- Carries hot cooling air from an engine cowl out through the side door of an unmanned aircraft. The exhaust pipe, 18 mm across, leaves through it as well.
- Cowl outlet: a round spigot, 66.8 outside and 12 long, pointing sideways. It has two M3 tapped holes, above and below, 6 mm from its base.
- Door: its outer face lies 23 mm from the spigot's base on the axis and about 27 mm at the forward edge. The door can take a round opening up to 84 mm.
- The engine stands on rubber and moves up to 6 mm against the door in a hard landing. The two must not touch.
- No hot air may be released inside the door.
- The cowl runs at about 80 °C, the silencer behind it at 300 °C.
- Removable with a hex key. 20 a year.

The heat rules out plastic, and the shape is just a short pipe, so I saw it from aluminium tube. Stock of 70 × 1.5 has a 67 mm bore, which slips over the 66.8 spigot with 0.1 mm all round: close enough to lead the air, loose enough to pull off. The bore of stock tube can be a few tenths off, though, which is more than that play. So each tube is tried on the spigot before it is sawn, and if it is tight, the first 12 mm of each duct's bore are eased with a flap wheel.

It has to travel with the engine, so it is fixed to the cowl alone. In an 84 mm opening a 70 mm tube leaves 7 mm all round, more than the 6 mm of movement.

The length is 34 mm. That puts the end 11 mm outside the door on the axis and still 7 mm outside at the forward edge while the engine sits at rest. If a hard landing throws the engine 6 mm inward, the forward edge stays 1 mm outside, so the air is still released in the open. A 30 mm duct would then end 3 mm behind the door's outer face at that edge, and hot air could get inside. Two 3.4 mm holes, 6 mm from one end and opposite each other, take the M3 screws. Beyond the saw cuts and the easing of a tight bore, those holes are the only work on it.

CAD program (OpenSCAD, mm):

```openscad
// Cooling duct. It takes the hot air from the cowl's spigot out through the door, which it doesn't touch.
// z runs outward from the spigot's base, and y is up in the aircraft.

$fn = 192;
eps = 0.01;

SIDES = [-1, 1];
CLEAR_3 = 3.4;  // clearance hole, ISO 273
COWL_SPIGOT = [12, 3.5];
DUCT_D = 70;
DUCT_WALL = 1.5;
DUCT_LENGTH = 34;  // it still reaches through the door when the engine moves 6 mm inward

module tube(d, wall, length) {
    linear_extrude(length)
        difference() {
            circle(d = d);
            circle(d = d - 2 * wall);
        }
}

// The holes' room, from the duct's outside inward.
module duct_holes(d, depth) {
    for (way = SIDES)
        translate([0, way * DUCT_D / 2, COWL_SPIGOT[0] / 2])
            rotate([way * 90, 0, 0])
                translate([0, 0, -eps])
                    cylinder(d = d, h = depth + eps);
}

difference() {
    tube(DUCT_D, DUCT_WALL, DUCT_LENGTH);
    duct_holes(CLEAR_3, 3);
}
```
